- Holds a lidar's interface box and a radio receiver in a robot's tower, above the computer.
- The tower's side walls have their inner faces 230 mm apart. Each offers two level slots, 22 long and 5.5 wide, 56 mm before and behind the tower's middle.
- The shelf's surface is to lie 13 mm above those slots.
- Interface box: 80 × 84 mm, 150 g, two M4 holes 98 apart across the tower.
- Receiver: 38 × 26 mm, 15 g, two M4 holes 50 apart along it.
- Cables rise to the roof from 73 mm behind the middle outward.
- The walls are thin, and it should help to hold them apart when someone leans on the tower.
- Yearly need: 60.

The load is under 200 g, so the shelf's real work is to tie two thin walls. A plain plate would need brackets. Folding both ends down gives the fixings and the stiffness in one piece: 2 mm 5052 aluminium, laser cut, bent twice and powder coated.

It spans the full 230 mm between the walls. It is 140 long, so it ends 70 mm from the middle, short of the rising cables. The flanges are 23 mm deep, with M5 clinch nuts 13 mm below the surface, at ±56. Screws come in from outside through the slots, which let the shelf slide 8.5 mm either way before it is tightened. Only 3 mm is free between its rear edge and the cables, so the screws are tightened in the middle of their slots.

The box sits 25 mm off centre toward one wall, which frees a strip by the other for the receiver. Both screw into M4 clinch nuts from above, since nobody can reach a loose nut over the computer. The flanges' lower corners are rounded to 3 mm.

The model, in FreeCAD:

```python
"""Upper shelf."""

import FreeCAD as App
import Part
from FreeCAD import Vector

SIDES = (-1, 1)
CLINCH = {3: 4.2, 4: 5.4, 5: 6.4, 6: 8.7}  # holes for clinch nuts by thread
TOWER_W = 236
SIDE_T = 3
TOWER_T = 2
TOWER_R = 2
RACK_X = 56
SHELF_L = 140
SHELF_FLANGE = 23
SHELF_RISE = 13
INTERFACE_AT, INTERFACE_EARS = (0, 25), 49
RECEIVER_AT, RECEIVER_EARS = (15, -72), 25


def ears(at, dx=0, dy=0):
    """The two screw holes of a unit that stands at this place."""
    return [(at[0] + s * dx, at[1] + s * dy) for s in SIDES]


UPPER_SHELF_HOLES = ears(INTERFACE_AT, dy=INTERFACE_EARS) + ears(RECEIVER_AT, dx=RECEIVER_EARS)


def block(length, width, bottom, top, r):
    """A block centred on the z axis, its two long upper edges rounded."""
    box = Part.makeBox(length, width, top - bottom, Vector(-length / 2, -width / 2, bottom))
    edges = [
        e for e in box.Edges
        if abs(e.CenterOfMass.z - top) < 0.001 and abs(abs(e.CenterOfMass.y) - width / 2) < 0.001
    ]
    return box.makeFillet(r, edges)


def channel(length, flange, screws, drop, thread):
    """A panel that spans the tower: its face at z = 0, its flanges down, with holes for clinch nuts."""
    half = TOWER_W / 2 - SIDE_T
    outside = block(length, 2 * half, -flange, 0, TOWER_R + TOWER_T)
    inside = block(length + 2, 2 * (half - TOWER_T), -flange - 1, -TOWER_T, TOWER_R)
    panel = outside.cut(inside)
    corners = [
        e for e in panel.Edges
        if abs(e.CenterOfMass.z + flange) < 0.001 and abs(abs(e.CenterOfMass.x) - length / 2) < 0.001
    ]
    panel = panel.makeFillet(3, corners)
    drills = [
        Part.makeCylinder(CLINCH[thread] / 2, 2 * half + 2, Vector(x, -half - 1, -drop), Vector(0, 1, 0))
        for x in screws
    ]
    return panel.cut(drills)


holes = UPPER_SHELF_HOLES

panel = channel(SHELF_L, SHELF_FLANGE, (-RACK_X, RACK_X), SHELF_RISE, 5)
result = panel.cut([
    Part.makeCylinder(CLINCH[4] / 2, TOWER_T + 2, Vector(x, y, -TOWER_T - 1))
    for x, y in holes
])
Part.show(result)
```
